Control wires of a draw-out circuit breaker end on a fixed strip. This part takes one wire and touches a blade that moves with the breaker. Datum: the strip body's front face and lower edge.

- An M3 x 6 screw with a 7 mm square washer clamps the wire at height 32. Its seat is 8 mm wide, with a 4.8 mm hole behind.
- Up to height 25.5 a cover leaves 0.8 mm in front of the face and a channel 4.9 mm wide, which has no outer side at the two end ways of the strip.
- The blade's top is 6 mm below the edge. It spans 32 to 75 mm behind the face when connected, 34 mm further forward in test and 46 mm when isolated. Contact is needed in the first two only.
- Ribs beside the blade leave 3.5 mm. Neighbouring ways pass at 4.95 mm pitch.
- Blade height may vary by 0.5 mm.
- 6 A, 220 V DC, 10,000 operations.
- 72,000 a year.

Terminal and spring are one strip of 0.8 mm brass, so there is no joint between the wire and the sliding contact. 72,000 a year pay for a progressive die. The part is silver-plated afterwards.

The head is 7.4 x 10 mm, for the 8 mm seat. 0.8 mm would hold fewer than two turns of an M3 thread, so a 1 mm collar is drawn out of the back and tapped with it.

The tail is 2.2 mm wide. It fits between the ribs and leaves 2.75 mm to its neighbours. 6 A / 1.76 mm² is 3.4 A/mm².

Tightening the screw can turn the head about 3° in its seat. An upright as narrow as the tail would turn with it until it met the side of the channel 1.35 mm off centre, and the ribs leave the tail only 0.65 mm. So the upright is 4.7 mm wide from height 3 right up to the head, and the channel guides it with 0.1 mm to spare on each side. A 2.2 mm neck left under the head would yield: 0.5 N m on the screw is 17 N at the channel's side, 29 mm lower, and about 600 MPa in the neck. At 4.7 mm it is about 140 MPa. The cover's designer is asked for the missing outer side at both end ways, 2.45 mm from the way's middle, 2.5 mm wide and 14 mm high from height 3 up. Without it the tails there can still turn into the ribs.

It bends back under the body and touches the blade 38 mm behind the face. The strip's inner radius is 1 mm: at this bend, 2 mm would start 0.8 mm above the body's lower edge and cut over 0.1 mm into it. In test the blade still reaches 41 mm; isolated, only 29. The long arm is soft, about 0.55 N/mm (3EI/L³), so 0.5 mm of height error changes the contact force by only 0.3 N.

A tail formed only just to reach the blade would press with no force, and miss a blade that is 0.5 mm low. So the free contact point lies 2 mm lower, 8 mm below the edge. That gives 1.1 N, and 0.8 N on the lowest blade. On the highest, 1.4 N x 38 mm / 0.235 mm³ is about 225 MPa at the bend, so the brass is half-hard, which yields at about 350 MPa.

In front of the contact point the strip slopes down 6 mm, and the arriving blade lifts it. Behind, it turns up, which keeps the cut edge off the silver.

CAD program (build123d, mm):

```python
"""Front contact. The body's front face lies at Y = 46 and its lower edge at Z = 378; Y points back and Z up."""

import math
from functools import cache
from build123d import *

O = (0, 0)


def polar(r, angle, about=O):
    return (about[0] + r * math.cos(math.radians(angle)), about[1] + r * math.sin(math.radians(angle)))


def bearing(a, b):
    return math.degrees(math.atan2(b[1] - a[1], b[0] - a[0]))


FRONT_TIER_Y = 46
TIER_FOOT = 378
FRONT_ROW_Z = 410
CONTACT_T = 0.8  # half-hard brass
CONTACT_W = 2.2
UPRIGHT_W = 4.7  # fits the cover's channel, 4.9 wide
UPRIGHT_FOOT = 381
WIPE_AT = (84, 372)  # on top of the blade
WIPE_DROP = 2  # the free tail hangs so much lower, and so presses on the blade
PLANES = {"X": Plane.YZ, "Y": Plane.XZ, "Z": Plane.XY}
WAYS = {"X": Vector(1, 0, 0), "Y": Vector(0, 1, 0), "Z": Vector(0, 0, 1)}


def rect(u0, u1, v0, v1, r=0):
    with BuildSketch(mode=Mode.PRIVATE) as sketch:
        with Locations(((u0 + u1) / 2, (v0 + v1) / 2)):
            if r:
                RectangleRounded(abs(u1 - u0), abs(v1 - v0), r)
            else:
                Rectangle(abs(u1 - u0), abs(v1 - v0))
    return sketch.sketch


def rects(wide, high, centres, r=0):
    return [rect(u - wide / 2, u + wide / 2, v - high / 2, v + high / 2, r) for u, v in centres]


def discs(d, centres=(O,)):
    with BuildSketch(mode=Mode.PRIVATE) as sketch:
        with Locations(*centres):
            Circle(d / 2)
    return sketch.sketch


def poly(points, r=0):
    """A polygon with corners of radius r; a point's third number is a radius of its own."""
    corners = [p[:2] for p in points]
    left_turning = sum(a[0] * b[1] - a[1] * b[0] for a, b in zip(corners, corners[1:] + corners[:1])) > 0
    with BuildSketch(mode=Mode.PRIVATE) as sketch:
        Polygon(*(corners if left_turning else corners[::-1]), align=None)
        for point in points:
            if radius := point[2] if len(point) > 2 else r:
                fillet(sketch.vertices().sort_by_distance((*point[:2], 0))[0], radius)
    return sketch.sketch


def bent(points, t, r=None):
    """The section of bent sheet: thickness t to the left of the line through the points, inner radius r."""
    r = r or t
    ways = [bearing(a, b) for a, b in zip(points, points[1:])]
    near, far = [points[0]], [polar(t, ways[0] + 90, points[0])]
    for point, before, after in zip(points[1:], ways, ways[1:]):
        turn = (after - before + 180) % 360 - 180
        near.append((*point, r + t * (turn > 0)))
        far.append((*polar(t / math.cos(math.radians(turn / 2)), before + turn / 2 + 90, point), r + t * (turn < 0)))
    return poly([*near, points[-1], polar(t, ways[-1] + 90, points[-1]), *far[::-1]])


def pad(axis, start, end, sketches, draft=0, mode=Mode.ADD):
    """Extrudes sketches along an axis from start to end; with draft they narrow toward the end."""
    way = WAYS[axis] * math.copysign(1, end - start)
    place = Location(WAYS[axis] * start) * PLANES[axis].location
    faces = [face.moved(place) for sketch in (sketches if isinstance(sketches, list) else [sketches]) for face in sketch.faces()]
    extrude([face if face.normal_at().dot(way) > 0 else -face for face in faces], abs(end - start), dir=way, taper=draft, mode=mode)


def pocket(axis, start, end, sketches, draft=0):
    pad(axis, start, end, sketches, draft, Mode.SUBTRACT)


def holes(axis, start, end, d, centres=(O,), draft=0):
    pocket(axis, start, end, discs(d, centres), draft)


def control_contact(face, screw_z, stagger=0):
    """A tapped terminal plate whose tail springs on a blade of the plug."""
    wipe_y, wipe_z = WIPE_AT[0] + stagger, WIPE_AT[1] - WIPE_DROP
    front, knee = face - CONTACT_T, TIER_FOOT - 2
    with BuildPart() as part:
        pad("X", -CONTACT_W / 2, CONTACT_W / 2, bent([(front, screw_z), (front, knee), (wipe_y - 6, knee), (wipe_y - 1.5, wipe_z), (wipe_y + 1.5, wipe_z), (wipe_y + 5, wipe_z + 2)], CONTACT_T, 1))  # the first bend clears the body's lower edge
        pad("Y", front, face, rect(-UPRIGHT_W / 2, UPRIGHT_W / 2, UPRIGHT_FOOT, screw_z))  # keeps the tail straight as the screw is tightened
        pad("Y", front, face, rects(7.4, 10, [(0, screw_z - 0.5)]))
        pad("Y", face, face + 1, discs(3 + CONTACT_T, [(0, screw_z)]))
        holes("Y", front, face + 1, 3, [(0, screw_z)])
    return part.part


@cache
def make_front_contact():
    return control_contact(FRONT_TIER_Y, FRONT_ROW_Z)


result = make_front_contact()
```
